- Cools one row of twelve MOSFETs on a drone's speed controller: about 12 W in hover, in air up to 40 °C.
- Datum: the board's top face, at the middle of the row. The MOSFETs are 0.95 mm tall, in two groups of six centred 21.5 mm either side. Each group has a soft pad 36 x 6 x 1 mm, to be squeezed to 0.8 mm.
- The board has 2.7 mm holes on the row's line at 0 and ±43 mm.
- Another board overhangs from 2.6 mm inboard of that line, 5.6 mm up. A cable leaves it outward over the row's middle, 8.7 mm up.
- Outboard, 3 mm motor wires lie on the board and rise to 3.5 mm.
- A deck is 17.1 mm above.
- Needed: 2,000 a year.

The upper board blocks the inboard side and leaves only a narrow strip open above the MOSFETs, so the fins have to spread outboard. A 6 x 4.5 mm bar covers the row and passes 1.1 mm under the upper board. From it a 1.2 mm web carries six fins outboard, 1 mm thick at 3.2 mm pitch, up to 14.5 mm. The web's underside is 5.5 mm up, about 2 mm over the wires.

This section is constant, so it is extruded in 6063-T6. Two thousand lengths of 92 mm use 184 m of profile a year, and sawing leaves little to machine.

The mill relieves the bar by 1.75 mm between three feet, each 6 mm long. The feet sit on the board and set the pads at 0.8 mm, however hard the M2.5 screws are tightened. A 15 mm gap through the fins at the middle lets the cable out. Black anodising helps the sink radiate.

The model, in CadQuery:

```python
"""Heat sink. Covers the twelve MOSFETs of one side. Three feet, screwed to the board, set the squeeze of the pads."""

import cadquery as cq

CHANNEL_Y = 21.5
FET_H = 0.95
GAP_PAD = (36, 6, 0.8)  # over the six MOSFETs of a channel, squeezed from 1
SINK_L, SINK_H, SINK_BAR, SINK_FOOT, SINK_PITCH, SINK_NOTCH = 92, 14.5, 4.5, 6, 2 * CHANNEL_Y, 15
FINS, FIN_T, FIN_PITCH, FIN_START, FIN_ROOT, FIN_BASE = 6, 1, 3.2, 1.8, 5.5, 1.2
UP = (True, True, False)


def sink_body():
    """A bar over the MOSFETs, and fins that stand outboard of it, clear above the phase leads."""
    corner = (True, False, False)
    bar = cq.Workplane().box(SINK_L, SINK_FOOT, SINK_BAR, centered=UP)
    root = cq.Workplane(origin=(0, FIN_START, 0)).box(
        SINK_L, SINK_FOOT / 2 - FIN_START, FIN_ROOT, centered=corner
    )
    base = cq.Workplane(origin=(0, FIN_START, FIN_ROOT)).box(
        SINK_L, (FINS - 1) * FIN_PITCH + FIN_T, FIN_BASE, centered=corner
    )
    fins = (
        cq.Workplane(origin=(0, FIN_START, FIN_ROOT))
        .pushPoints([(0, i * FIN_PITCH) for i in range(FINS)])
        .box(SINK_L, FIN_T, SINK_H - FIN_ROOT, centered=corner)
    )
    return bar.union(root).union(base).union(fins)


gaps = (
    cq.Workplane()
    .rarray(SINK_PITCH, 1, 2, 1)
    .box(SINK_PITCH - SINK_FOOT, SINK_FOOT, FET_H + GAP_PAD[2], centered=UP)
)
# a way out for the upper board's cable
notch = cq.Workplane(origin=(0, 0, SINK_BAR)).box(SINK_NOTCH, SINK_L, SINK_H, centered=UP)
holes = cq.Workplane().rarray(SINK_PITCH, 1, 3, 1).circle(2.5 / 2).extrude(SINK_H)  # M2.5

sink = sink_body().cut(gaps).cut(notch).cut(holes)

result = sink
```
